- Soft lining that seals a butterfly valve at its disc, stem and both pipe flanges. Datum: valve centre.
- Carried by a rigid ring 44 mm wide: bore 111 mm at mid-width, 117 at the ends; outside 135.1 over the middle 32 mm, 132 beyond; a 21 mm stem hole at top and bottom.
- Housing: bore 135 mm, 52 mm between its faces, which the pipe flanges clamp flush.
- Disc: 104 mm sphere, turning 90° about the stem. Its hub ends in flats up to 26.4 mm across, 50.3 mm from the datum.
- Stem: 15.9 mm, turning with the disc.
- Water with additives at -10 to 120 °C, 16 bar from either side; 17.6 bar test.
- Friction counts: the valve is turned by hand.
- Yearly need: 20,000.

EPDM suits hot water, and moulding it straight onto the ring bonds the two and stops the rubber shrinking. Each seal is then a chosen squeeze.

- Disc: a 102.8 mm bore gives 0.6 mm a side, 15% of the 4.1 mm of rubber.
- Hub: flat pads 49.6 mm from the centre are pressed 0.7 mm, 12% of 5.9 mm. They seal at every angle, because the hub turns on them.
- Flanges: at 54.4 mm wide, the rubber stands 1.2 mm proud of each face and serves as the gasket.
- Stem: a 15 mm lip grips it over only 5 mm. Beyond that the hole opens to 16.5 mm, which saves friction.

Only the middle 8 mm of the bore is nearly straight. From there it opens to 108 mm at the faces, so the mould draws and the disc leaves the rubber soon after it starts to turn. Two outer rims, 0.4 mm oversize in radius, seal against the housing.

The part in CadQuery (millimetres):

```python
"""Seat."""

import cadquery as cq

FACE_D = 148
BORE_D = 135
SEAT_W, SEAT_BORE_D, SEAT_MOUTH_D = 54.4, 102.8, 108
SEAT_LAND, SEAT_GRIP = 8, 0.4
SEAT_PAD_Z, SEAT_PAD_D = 49.6, 28  # the hub's ends squeeze these flats by 12%
SEAT_HOLE_D, SEAT_LIP, SEAT_RELIEF_D, SLEEVE_END = 15, 5, 16.5, 61  # only a short lip grips the stem
BACKING_W, BACKING_BORE_D, BACKING_MOUTH_D, BACKING_END_D, BACKING_HOLE_D = 44, 111, 117, 132, 21
BACKING_D, BACKING_LAND = 135.1, 32  # turned 0.1 to 0.2 tight in the body, which carries the pressure
DISC_END_Z = 50.3


def turned_ring(points):
    """A ring turned about Y from half its section, its two mouths rounded."""
    return (
        cq.Workplane("XY")
        .polyline(points)
        .close()
        .revolve(360, (0, 0, 0), (0, 1, 0))
        .faces(">Y")
        .edges(cq.selectors.RadiusNthSelector(0))
        .fillet(2)
        .mirror("XZ", union=True)
    )


def backing_ring():
    """The ring before its stem holes, drafted from mid-width."""
    y, land, r, end_r = BACKING_W / 2, BACKING_LAND / 2, BACKING_D / 2, BACKING_END_D / 2
    return turned_ring([(BACKING_BORE_D / 2, 0), (r, 0), (r, land), (end_r, land), (end_r - 0.1, y), (BACKING_MOUTH_D / 2, y)])


def make_backing():
    # Phenolic ring inside the seat
    backing = backing_ring()
    for side in ("XY", "YX"):
        hole = (
            cq.Workplane(side)
            .workplane(offset=DISC_END_Z)
            .circle(BACKING_HOLE_D / 2)
            .extrude(BACKING_D / 2 - DISC_END_Z + 1, taper=-1)
        )
        backing = backing.cut(hole)
    return backing


def seat_form():
    """The seat with its backing ring, before the stem holes; its two rims grip the body's bore."""
    rim_r, y = BORE_D / 2 + SEAT_GRIP, BACKING_LAND / 2
    form = turned_ring([
        (SEAT_BORE_D / 2, 0), (BACKING_D / 2, 0), (BACKING_D / 2, y), (rim_r, BACKING_W / 2 - 1), (BORE_D / 2 - 0.3, SEAT_W / 2),
        (SEAT_MOUTH_D / 2, SEAT_W / 2), (SEAT_BORE_D / 2 + 0.05, SEAT_LAND / 2),
    ])
    for side in (1, -1):  # flats on which the hub turns
        pad = cq.Solid.makeCone(
            SEAT_PAD_D / 2, SEAT_PAD_D / 2 + 10, 4.5,
            pnt=cq.Vector(0, 0, side * SEAT_PAD_Z), dir=cq.Vector(0, 0, side),
        )
        form = form.union(cq.Workplane(obj=pad))
    return form


def stem_hole(shoulder_d):
    """A hole in the seat: lip, relief, and the sleeve's end, beyond which the ring's hole is bare."""
    lip, relief, z = SEAT_HOLE_D / 2, SEAT_RELIEF_D / 2, SEAT_PAD_Z + SEAT_LIP
    return (
        cq.Workplane("XZ")
        .polyline([
            (0, SEAT_PAD_Z - 4), (lip, SEAT_PAD_Z - 4), (lip, z), (relief, z + 2), (relief, SLEEVE_END),
            (shoulder_d / 2, SLEEVE_END), (shoulder_d / 2, FACE_D / 2), (0, FACE_D / 2),
        ])
        .close()
        .revolve(360, (0, 0, 0), (0, 1, 0))
    )


hole = stem_hole(BACKING_HOLE_D + 2)
seat = seat_form().cut(make_backing()).cut(hole).cut(hole.mirror("XY"))

result = seat
```
